Design one sheet of the stator of a 400 W servo motor. The sheets form a stack 44 mm long that must hold together before it is wound.

- Eight-pole rotor, 31 mm across, turning at 3,000 rpm, so the field alternates at 200 Hz.
- Twelve coils, one to a tooth, with the first tooth at -7.5° from the x axis.
- A needle winds them from the bore. It needs a 1.5 mm passage between paper liners 0.25 mm thick.
- Aluminium housing with a 55.00 mm bore, put on at 150 °C; it must still grip when warm.
- A 2 mm dowel in the housing, parallel to x at y = -3.5, ends at x = 26.5 and must key the stack.
- Peak torque 3.8 N m.
- 3,000 motors a year.

At 200 Hz solid iron would overheat, so the stack is 88 sheets of 0.5 mm M400-50A, stamped in a progressive die.

The 32 mm bore leaves a 0.5 mm air gap. Slot mouths are 2 mm wide: the needle's 1.5 plus two liners. Teeth are 4 mm wide. Each tooth's flux splits two ways behind it, but not always evenly: with three teeth to a pair of poles, up to 58% of a tooth's peak flux goes one way. So the back iron needs 4 x 0.58 = 2.3 mm, and has just that.

The outside is 55.09 mm. At 150 °C the housing's bore grows by 55 x 130 x 23e-6 = 0.16 mm, which clears the stack. It grips by 0.09 mm cold and about 0.035 at 110 °C.

The dowel's notch is 2.1 mm wide and lies behind the first tooth. Behind a slot, only 1.4 mm of iron would remain there. Even behind the tooth, the notch's corner comes within 1.8 mm of the nearest slot's, short of the 2.3 needed, so the iron saturates at that spot. It does so for only a millimetre or so: even at 2 T that takes some 50 ampere-turns, and each 3 mm rotor magnet gives nearly 3,000.

Four pegs, half-sheared 0.25 mm out of the sheet, press into the pits of the next one and hold the stack. They sit in other teeth, with 1.2 mm of iron on either side.

CAD program (CadQuery, mm):

```python
"""Stator lamination."""

from math import asin, cos, degrees, radians, sin, tan
import cadquery as cq

BORE_FRONT = 55
SHEET_T = 0.5
TEETH = 12
PEG_D = 1.5
PEG_H = 0.25
PEG_GRIP = 0.02
PEGS = 4
STATOR_PEG_R = 22.5
SHRINK = 0.09  # the housing goes on at 150 C, and is still 0.03 tight at 110 C
STATOR_D, STATOR_BORE, STATOR_TURN = BORE_FRONT + SHRINK, 32, -7.5
TOOTH_W, SLOT_MOUTH, SHOE_X, SLOT_R = 4, 2, 17, 25.2  # the shoes' backs and the bottom, along a slot from the axis
PIN, PIN_AT, NOTCH_X, NOTCH_W = (2, 4), (-3.5, 62), 26.5, 2.1  # a dowel in the housing keys the stator behind its first tooth


def polar(r, angle):
    return r * cos(radians(angle)), r * sin(radians(angle))


TOOTH_TURNS = [STATOR_TURN + 360 / TEETH * k for k in range(TEETH)]
STATOR_PEGS = [polar(STATOR_PEG_R, a) for a in TOOTH_TURNS[1::TEETH // PEGS]]


def slot_outline():
    """The slot with its mouth."""
    half = 180 / TEETH
    shoe_y = SHOE_X * tan(radians(half)) - TOOTH_W / 2 / cos(radians(half))
    bottom = half - degrees(asin(TOOTH_W / 2 / SLOT_R))
    return (
        cq.Workplane("XY")
        .moveTo(SHOE_X - 2, -SLOT_MOUTH / 2)
        .lineTo(SHOE_X, -SLOT_MOUTH / 2)
        .lineTo(SHOE_X, -shoe_y)
        .lineTo(*polar(SLOT_R, -bottom))
        .threePointArc((SLOT_R, 0), polar(SLOT_R, bottom))
        .lineTo(SHOE_X, shoe_y)
        .lineTo(SHOE_X, SLOT_MOUTH / 2)
        .lineTo(SHOE_X - 2, SLOT_MOUTH / 2)
        .close()
    )


lamination = cq.Workplane("XY").circle(STATOR_D / 2).circle(STATOR_BORE / 2).extrude(SHEET_T)

slot = slot_outline().extrude(SHEET_T)
for turn in TOOTH_TURNS:
    lamination = lamination.cut(slot.rotate((0, 0, 0), (0, 0, 1), turn + 180 / TEETH))

notch = (
    cq.Workplane("XY")
    .center(NOTCH_X + PIN[1] / 2, PIN_AT[0])
    .rect(PIN[1], NOTCH_W)
    .extrude(SHEET_T)
)
pegs = cq.Workplane("XY").pushPoints(STATOR_PEGS).circle((PEG_D + PEG_GRIP) / 2).extrude(SHEET_T + PEG_H)
sockets = cq.Workplane("XY").pushPoints(STATOR_PEGS).circle(PEG_D / 2).extrude(PEG_H)

result = lamination.cut(notch).union(pegs).cut(sockets)
```
